- Swings down behind a tote and drags it along a shelf.
- Datum: its pivot, a 12 mm shaft that runs along the pull. A 4 mm pin is to lock the two together.
- Upright, it may stand at most 17 mm from the pivot toward the tote, and 120 mm high. It then swings 90° and lies level, pointing at the tote.
- The tote's edge is 57 to 97 mm from the pivot, as it happens to stand.
- A fixed stop pin, 4 mm in diameter, stands 13 mm from the pivot, 45° below level on the side away from the tote. It should stop the swing 1° beyond either end.
- Pull: a 50 kg carton may hang on one finger by its tip, with 216 N along the shaft. The motor gives 1.5 N m at most.
- 2,400 a year.

The tote may stand 97 mm away, so the finger reaches 114 and still catches it by 17. Its profile is flat, and at 2,400 a year laser-cutting from 10 mm C45 plate gives it in one pass. Then the shaft's bore is reamed and the pin's hole drilled.

The pull bends the blade across its 10 mm. At the root, 99 from the tip, 216 × 99 × 6 / (14 × 10²) = 92 MPa, about a quarter of the steel's yield.

The hub is 30 in diameter. Upright, the blade is flush with its side toward the tote, 15 from the pivot and inside the limit of 17. A radius of 5.5 eases the inner corner between blade and hub.

The hub's lower rim has a notch round the fixed pin. Its two flanks meet the pin at −1° and 91°, so the stop costs no extra piece.

The model, in OpenSCAD:

```openscad
// Finger. About its pivot and its middle plane.

$fn = 96;

PIVOT_Z = 218;
FINGER_R = 15;
FINGER_W = 14;
FINGER_T = 10;
FINGER_TOP = 332;
JOURNAL_D = 12;
FINGER_PIN = 4;
// a pin in a notch of the hub stops it both ways
FINGER_STOP_R = 13;
FINGER_STOP_ANGLE = 45;
FINGER_SWING = 90;
FINGER_OVER = 1;

TIP_FILLET = 3;
HUB_FILLET = 5.5;
eps = 0.01;

top = FINGER_TOP - PIVOT_Z;
beside = asin(FINGER_PIN / 2 / FINGER_STOP_R) + FINGER_OVER;
flanks = [for (angle = [-FINGER_SWING - beside, -FINGER_SWING / 2, beside]) angle - FINGER_STOP_ANGLE];

module notch() {
    difference() {
        polygon(concat([[0, 0]], [for (a = flanks) 2 * FINGER_R * [cos(a), sin(a)]]));
        circle(FINGER_STOP_R - FINGER_PIN / 2 - 0.3);
    }
}

// The inner corner between the hub and the front of the blade.
module hub_fillet() {
    front = FINGER_W - FINGER_R;
    x = front + HUB_FILLET;
    y = sqrt(pow(FINGER_R + HUB_FILLET, 2) - x * x);
    difference() {
        polygon([[0, 0], [x, y], [front - 1, y], [front - 1, 0]]);
        translate([x, y]) circle(HUB_FILLET);
    }
}

module blade() {
    difference() {
        union() {
            circle(FINGER_R);
            hull() {
                translate([-FINGER_R, 0]) square([FINGER_W, 1]);
                for (x = [TIP_FILLET, FINGER_W - TIP_FILLET])
                    translate([x - FINGER_R, top - TIP_FILLET]) circle(TIP_FILLET);
            }
            hub_fillet();
        }
        notch();
    }
}

difference() {
    rotate([90, 0, 0]) linear_extrude(FINGER_T, center = true) blade();
    rotate([90, 0, 0]) cylinder(d = JOURNAL_D, h = FINGER_T + 2 * eps, center = true);
    rotate([0, 90, 0]) cylinder(d = FINGER_PIN, h = 2 * FINGER_R + 2 * eps, center = true);
}
```
